- Upper half of a drone's slide-in battery case. It must also lock the pack home and let a thumb free it at the tail.
- Datum: aircraft centreline, midway between the rotor pairs, ground level; y aft, z up, mm.
- Case tray: meets it at z 28.8 and is welded to it; 33.4 wide, y −27.5 to 60.
- Drone: tunnel roof at z 39.5. A slot in it, 11.1 wide, runs from y 16.5 out through the tail, with its top at z 43.8. The tail's wall is at y 49.9 to 51.5, with free space above the slot ahead of it as far as y 42.5, where the main board begins, its underside at z 45.
- Cell: y −11.4 to 56.6, top at z 36.5; it may swell by 1.5.
- Charger board: top at z 25.3, on 1.6 pegs at (±12.8, −15.7); it must be held down.
- Contacts: two 0.8 blades enter from the front at x ±2.2, z 31 to 34.5.
- Load: 71 g pack in a 4 g landing, 3 N.
- 100,000 a year, for hundreds of battery changes.

A latch cut into the lid itself would open the case and bend against a swollen cell. I put it above a closed lid instead: a hollow ramp rises through the slot and carries a tongue, 10.4 mm wide, back to a ribbed thumb pad that ends 12 mm behind the tail.

A barb on the tongue stands 1.2 mm above the slot's top and catches the inner face of the tail's wall. Pressing it clear bends the tongue, 2.4 mm thick at its root and about 29 mm long to the thumb, by about 1% strain, which ABS can take again and again. The lid's rear rim stops the thumb from going too far.

The roof, 1.1 mm thick, leaves the cell 1.7 mm to swell. Two posts hold the charger board down on its pegs. The contact slots are 1.9 mm wide with chamfered mouths, so the blades find their way.

ABS is moulded here with one slide from behind, which forms the gap under the tongue.

Between two flat rims an ultrasonic weld has nothing to start on, and the tray's rim is flat. So the lid's rim carries a ridge, 0.3 mm high and 0.6 mm wide at its foot, which melts into the joint. In front I leave it out from x −4 to 14.4, where the contact slots and the tray's USB opening break the rims.

CAD program (FreeCAD, mm):

```python
"""Pack lid. It closes the cell in. The latch above it is a tongue with a barb and a ribbed thumb pad."""

import math
import FreeCAD as App
import Part
from FreeCAD import Vector

WALL = 1.2
DRAFT = 1.0
DEEP_DRAFT = 0.6
PLAY = 0.2
KEEL = 22.1
CHIN = 39.5
TAIL = 51.5
BOARD_T = 0.8
PACK_X, PACK_Y, PACK_Z, PACK_SPLIT, PACK_WALL = 16.7, (-27.5, 60), (KEEL + PLAY, CHIN - PLAY), 28.8, 1.1
LATCH_W = 10.4
LATCH_TOP = 43.6
LATCH_RAMP = (17, 28)
LATCH_Y = (31, 63.5)
LATCH_UNDER = [(LATCH_Y[0], 41.2), (TAIL, 41.6), (LATCH_Y[1], 43.2)]  # y, z; the lid's rear rim ends its stroke
BARB_Y, BARB_H, PAD_Y, PAD_TOP = (45.8, 49.7), 1.4, (53.5, 57), 45
PACK_PEGS = (12.8, -15.7)
CHARGER_Z = 24.5
CONTACT_SLOT, CONTACT_LEAD = 1.9, 0.5
BLADE_PITCH = 4.4
CONTACT_Z = (31, 34.5)
WELD_RIDGE, RIDGE_GAP = (0.6, 0.3), (-4, 14.4)  # width at its foot, height; x, x in front


def tan(degrees):
    return math.tan(math.radians(degrees))


def both(half):
    """A whole outline from its +x half."""
    return [*half, *((-p[0], *p[1:]) for p in reversed(half) if p[0])]


def sides(*spots):
    return [(s * x, *rest) for x, *rest in spots for s in (1, -1)]


def rect(x0, x1, y0, y1, r=0):
    return [(x0, y0, r), (x1, y0, r), (x1, y1, r), (x0, y1, r)]


def corners(points):
    """Each corner of a closed outline: its place, the ways to its neighbours, its mitre inward, and whether it is convex."""
    at = [Vector(p[0], p[1], 0) for p in points]
    turn = math.copysign(1, sum(a.cross(b).z for a, b in zip(at, at[1:] + at[:1])))
    for before, here, after in zip(at[-1:] + at[:-1], at, at[1:] + at[:1]):
        a, b = (before - here).normalize(), (after - here).normalize()
        m, n = Vector(a.y, -a.x, 0) * turn, Vector(-b.y, b.x, 0) * turn
        yield here, a, b, (m + n) * (1 / (1 + m.dot(n))), b.cross(a).z * turn > 0


def inset(points, by):
    """The outline moved inward; its corner radii follow."""
    moved = []
    for (here, _, _, mitre, convex), p in zip(corners(points), points):
        r = p[2] if len(p) > 2 else 0
        spot = here + mitre * by
        moved.append((spot.x, spot.y, r and max(r - by * (1 if convex else -1), 0.2)))
    return moved


def outline(points, level):
    """A closed wire of lines and corner arcs through (x, y, radius)."""
    up, marks = Vector(0, 0, level), []
    for (here, a, b, _, _), p in zip(corners(points), points):
        r = p[2] if len(p) > 2 else 0
        here = here + up
        if r:
            half = math.acos(a.dot(b)) / 2
            marks.append([here + a * (r / math.tan(half)),
                          here + (a + b).normalize() * (r / math.sin(half) - r),
                          here + b * (r / math.tan(half))])
        else:
            marks.append([here])
    edges = []
    for this, following in zip(marks, marks[1:] + marks[:1]):
        if len(this) == 3:
            edges.append(Part.Arc(*this).toShape())
        edges.append(Part.LineSegment(this[-1], following[0]).toShape())
    return Part.Wire(edges)


def stack(layers):
    """A solid ruled through (outline, level) layers."""
    return Part.makeLoft([outline(points, level) for points, level in layers], True, True)


def prism(points, start, end, draft=DRAFT):
    """The outline at start, drawn to end; it narrows on the way by the draft."""
    return stack([(inset(points, 0), start), (inset(points, abs(end - start) * tan(draft)), end)])


def post(at, d, start, end, draft=DEEP_DRAFT):
    """A round boss or core pin, d across at start, narrowing toward end."""
    length = end - start
    return Part.makeCone(d / 2, d / 2 - length * tan(draft), length, Vector(at[0], at[1], start))


def pilot(at, d, start, end):
    """A blind hole with a lead-in at start; here it takes a peg of the charger board."""
    return post(at, d + 0.05, start, end, 0.55).fuse(post(at, d + 0.7, start - 0.05, start + 0.6, 35))


def soften(solid, level, r):
    """Rounds the edges of a solid's flat face at a level."""
    return solid.makeFillet(r, [e for e in solid.Edges if abs(e.CenterOfMass.z - level) < 0.001])


def beyond(point, normal, sunk=0.0, size=90):
    """All that lies outside a plane that is sunk by so much."""
    normal = Vector(normal).normalize()
    box = Part.makeBox(size, size, size / 2, Vector(-size / 2, -size / 2, 0))
    place = App.Placement(point - normal * sunk, App.Rotation(Vector(0, 0, 1), normal))
    return box.transformed(place.toMatrix())


SIDE_VIEW = App.Placement(Vector(0, 0, 0), App.Rotation(Vector(1, 1, 1), 120)).toMatrix()  # outlines in y, z; levels are x


def stations(start, end, count):
    return [start + (end - start) * k / (count - 1) for k in range(count)]


def pack_half(end, wall=0.0):
    """The pack's case from its split to its top or bottom, or the room in it."""
    plan = both([(PACK_X, PACK_Y[0], 2), (PACK_X, PACK_Y[1], 4)])
    return prism(inset(plan, wall), PACK_SPLIT, end + math.copysign(wall, PACK_SPLIT - end), DEEP_DRAFT)


def weld_ridge():
    """Starts the ultrasonic weld, and melts into the tray's rim; it leaves out the contact slots and the tray's USB opening."""
    plan, middle, (wide, high) = both([(PACK_X, PACK_Y[0], 2), (PACK_X, PACK_Y[1], 4)]), PACK_WALL / 2, WELD_RIDGE
    outside, inside = (stack([(inset(plan, middle + way * 0.025), PACK_SPLIT - high), (inset(plan, middle + way * wide / 2), PACK_SPLIT)])
                       for way in (-1, 1))
    return outside.cut([inside, prism(rect(*RIDGE_GAP, PACK_Y[0] - 1, PACK_Y[0] + 2), PACK_SPLIT - 1, PACK_SPLIT + 1, 0)])


def contact_slots():
    """The ways in for the plug's blades, with a chamfered mouth."""
    y, half = PACK_Y[0], CONTACT_SLOT / 2
    mouth = [(half + CONTACT_LEAD, y - 1), (half + CONTACT_LEAD, y), (half, y + CONTACT_LEAD), (half, y + 1.5)]
    slot = prism(both(mouth), PACK_SPLIT - 0.1, CONTACT_Z[1] + 0.7, DEEP_DRAFT)
    return [slot.translated(Vector(x, 0, 0)) for x in (-BLADE_PITCH / 2, BLADE_PITCH / 2)]


def latch_room():
    """The hollow in the ramp that carries the latch."""
    (y0, y1), top, half = LATCH_RAMP, PACK_Z[1], LATCH_W / 2 - WALL
    roof = beyond(Vector(0, y0, top), Vector(0, (top - LATCH_TOP) / (y1 - y0), 1), WALL)
    return prism(rect(-half, half, y0, LATCH_Y[0] - 2), top - PACK_WALL - 0.5, LATCH_TOP - 1.5, DRAFT).cut(roof)


def latch_gap():
    """The room between the lid and the latch, as an outline in y and z."""
    return [(LATCH_Y[0], PACK_Z[1] + 0.35), (LATCH_Y[1] + 1, PACK_Z[1]), (LATCH_Y[1] + 1, LATCH_UNDER[-1][1] + 0.1), *reversed(LATCH_UNDER)]


top, half, (barb_front, barb_back) = PACK_Z[1], LATCH_W / 2, BARB_Y
back = [(LATCH_RAMP[0], top - 0.3), (PACK_Y[1] - 0.8, top - 0.3), (PACK_Y[1] - 0.8, top + 1), (LATCH_Y[1], top + 1), (LATCH_Y[1], PAD_TOP, 0.6),
        (PAD_Y[1], PAD_TOP, 3), (PAD_Y[0], LATCH_TOP, 3), (barb_back, LATCH_TOP), (barb_back, LATCH_TOP + BARB_H), (barb_back - 0.7, LATCH_TOP + BARB_H),
        (barb_front, LATCH_TOP), (LATCH_RAMP[1], LATCH_TOP, 3), (LATCH_RAMP[0], top)]

lid = soften(pack_half(top), top, 0.7)
latch = prism(back, -6, 6, 0).transformed(SIDE_VIEW)
latch = latch.common(prism(rect(-half, half, 0, 70), top - 0.3, PAD_TOP + 1, DEEP_DRAFT))
latch = latch.cut(prism(latch_gap(), -6, 6, 0).transformed(SIDE_VIEW))
lid = lid.fuse(latch)
lid = lid.fuse([prism(rect(1 - half, half - 1, y - 0.5, y + 0.5), PAD_TOP - 0.2, PAD_TOP + 0.4, 15)
                for y in stations(PAD_Y[1] + 1.4, LATCH_Y[1] - 1.3, 3)])
lid = lid.cut([pack_half(top, PACK_WALL), latch_room(), *contact_slots()])
lid = lid.fuse([post(at, 3.3, CHARGER_Z + BOARD_T, top - 0.5, -0.5) for at in sides(PACK_PEGS)])  # they hold the charger down on its pegs
lid = lid.cut([pilot(at, 1.6, CHARGER_Z + BOARD_T, PACK_SPLIT + 3) for at in sides(PACK_PEGS)])
lid = lid.fuse(weld_ridge()).removeSplitter()

result = lid
Part.show(result)
```
